Body of a small servo motor: it holds the stator and front bearing, and bolts to a gearhead or machine. Positions run rearward from the mounting face.

- Mounting: pilot 40 j6, 2.5 high; four M4 cap screws on a 63 mm circle at the corners, put in from behind, heads 7 mm across.
- Front bearing 10 x 26 x 8 from 3 to 11. It fixes the rotor lengthwise and goes in from the front.
- Stator stack 52 mm diameter from 23 to 61, bonded in. Its insulated winding reaches 10.3 mm in front of the stack and is up to 48.6 mm across there.
- Rear housing: joins at 81 with a 52 mm spigot and four M2 screws at ±26.7, ±14.6 mm.
- Reaction torque 2.7 Nm. The winding's heat leaves through this part.
- The gearhead is 60 mm square; stay inside that outline.
- IP54 surroundings. 2,000 a year.

Heat has to cross from the stack to the outside, and the outline is far from round, so this is an A380 die casting, turned at both ends and painted with its fits masked.

The body is a 58 mm square tube, 81 mm long, round a 52 mm bore. Behind the 7.5 mm flange its corners are cut back so that the M4 heads and their driver pass. That leaves 1.5 mm of wall at the thinnest point, while the flats are about 3 mm. The sides lean by 1° for the die.

Pilot and bearing seat are both open to the front and are turned together, which keeps the shaft true to the pilot. A lip behind the bearing and a circlip groove in front fix it both ways. Round the bearing's hub a cored room gives space for the front end turns. The rear face has four M2 threads, 6 mm deep, in the side ribs.

CAD program (CadQuery, mm):

```python
"""Motor housing."""

from math import radians, tan
import cadquery as cq

LEAD = 0.3  # lead-in chamfer
PITCH = {2: 0.4, 2.5: 0.45, 3: 0.5, 4: 0.7, 5: 0.8}
BEARINGS = {"608": (8, 22, 7), "6000": (10, 26, 8), "6003": (17, 35, 10), "6203": (17, 40, 12), "6904": (20, 37, 9)}
CLIPS = {7: (6.7, 0.8, 1.4, 2.5), 10: (9.6, 1, 1.8, 3.3), 17: (16.2, 1, 2.3, 3.8),  # DIN 471
         26: (27.2, 1.2, 2.8, 3.8), 35: (37, 1.5, 3.4, 5.4), 40: (42.5, 1.75, 3.9, 5.8)}  # DIN 472
CLIP_PLAY = 0.1
FRAME = 58
FLAT = FRAME / 2
HOUSING_END = 81
PILOT_D, PILOT_H, PILOT_RECESS_D = 40, 2.5, 33  # IEC 72 flange: pilot 40 j6, holes on a 63 circle
BOLT_CIRCLE, BOLT_HOLE, BOLT_SPOT_D, BOLT_SEAT = 63, 4.8, 7.5, 6.5
FLANGE_T, FLANGE_CORNER, SIDE_DRAFT = 7.5, 24, 1
RIB_HALF, RELIEF = 17.5, (21, 17.9)
FRONT_WALL, HUB_D, HUB_END, FRONT_LIP_D, FRONT_BEARING_AT = 4, 33, 14.5, 22, 3
FRONT_SEAT_D, FRONT_SEAT_W = BEARINGS["6000"][1:]
WINDING_ROOM_D, CORE_DRAFT = 49.4, 1.1
CORNER_SCREW = (26.7, 14.6)
CORNER_SCREWS = [(i * CORNER_SCREW[0], j * CORNER_SCREW[1]) for i in (-1, 1) for j in (-1, 1)]
M2_THREAD = 6
STATOR_D = 52
STACK_AT = 23


def turn(points):
    """Revolves a closed (radius, z) section about the Z axis."""
    return cq.Workplane("XZ").polyline(points).close().revolve(360, (0, 0, 0), (0, 1, 0))


def drill_depth(size, thread):
    return thread + 2 * PITCH[size]


def side_at(y):
    """The side flats lean in from the die's parting."""
    return FLAT - y * tan(radians(SIDE_DRAFT))


def housing_outline(corner):
    right = corner + [(-x, y) for x, y in corner[::-1]]
    return [(FLAT, 0), *right, (-FLAT, 0), *[(-x, -y) for x, y in right]]


def rounded_block(corner, height, radius):
    """Extrudes a housing outline and rounds its upright edges, save those at the die's parting."""
    return (
        cq.Workplane("XY")
        .polyline(housing_outline(corner)).close()
        .extrude(height)
        .edges("|Z").filter(lambda e: abs(e.Center().y) > 1)
        .fillet(radius)
    )


def housing_shell():
    """The outside of the motor housing as cast: a square tube with relieved corners behind a flange."""
    tube = rounded_block([(side_at(RIB_HALF), RIB_HALF), RELIEF, RELIEF[::-1], (RIB_HALF, FLAT)], HOUSING_END, 1.5)
    lean = FLAT * tan(radians(SIDE_DRAFT))
    above_flange = (
        cq.Workplane("YZ")
        .polyline([(-FLAT, FLANGE_T - lean), (0, FLANGE_T), (FLAT, FLANGE_T - lean), (FLAT, FLANGE_T + 1), (-FLAT, FLANGE_T + 1)])
        .close()
        .extrude(FLAT, both=True)
    )
    flange = rounded_block([(side_at(FLANGE_CORNER), FLANGE_CORNER), (FLANGE_CORNER, FLAT)], FLANGE_T, 2).cut(above_flange)
    return tube.union(flange)


def winding_room(end):
    """Section of the cored room round the front bearing's hub, out to end."""
    slope = tan(radians(CORE_DRAFT))
    return [(0, HUB_END), (HUB_D / 2, HUB_END), (HUB_D / 2 + 0.6, FRONT_WALL), (WINDING_ROOM_D / 2 - (STACK_AT - FRONT_WALL) * slope, FRONT_WALL),
            (WINDING_ROOM_D / 2 + (end - STACK_AT) * slope, end), (0, end)]


pilot = turn([
    (PILOT_RECESS_D / 2, -PILOT_H), (PILOT_D / 2 - LEAD, -PILOT_H), (PILOT_D / 2, -PILOT_H + LEAD),
    (PILOT_D / 2, 0), (PILOT_RECESS_D / 2, 0),
])
room = turn(winding_room(STACK_AT)).edges("%CIRCLE and (not >Z)").fillet(1.5)
stator_seat = turn([
    (0, STACK_AT), (STATOR_D / 2, STACK_AT), (STATOR_D / 2, HOUSING_END - 0.5),
    (STATOR_D / 2 + 0.5, HOUSING_END), (0, HOUSING_END),
])
# open to the front, and true to the pilot
seat_end = FRONT_BEARING_AT + FRONT_SEAT_W
front_seat = turn([
    (0, 0), (FRONT_SEAT_D / 2 + LEAD, 0), (FRONT_SEAT_D / 2, LEAD), (FRONT_SEAT_D / 2, seat_end),
    (FRONT_LIP_D / 2, seat_end), (FRONT_LIP_D / 2, HUB_END), (0, HUB_END),
])
# the circlip bears on the front of the bearing
clip_d, clip_thickness = CLIPS[FRONT_SEAT_D][:2]
front_groove = (
    cq.Workplane("XY", origin=(0, 0, FRONT_BEARING_AT))
    .circle(clip_d / 2)
    .extrude(-(clip_thickness + CLIP_PLAY))
)

housing = (
    housing_shell()
    .union(pilot)
    .cut(room)
    .cut(stator_seat)
    .cut(front_seat)
    .cut(front_groove)
)

# flange bolts, with spot faces for their heads
housing = (
    housing
    .copyWorkplane(cq.Workplane("XY", origin=(0, 0, FLANGE_T)))
    .polarArray(BOLT_CIRCLE / 2, 45, 360, 4)
    .cboreHole(BOLT_HOLE, BOLT_SPOT_D, FLANGE_T - BOLT_SEAT, FLANGE_T)
)

# blind M2 threads, with the core hole that runs on below them
housing = (
    housing
    .copyWorkplane(cq.Workplane("XY", origin=(0, 0, HOUSING_END)))
    .pushPoints(CORNER_SCREWS)
    .cboreHole(2 - PITCH[2], 2, M2_THREAD, drill_depth(2, M2_THREAD))
)

result = housing
```
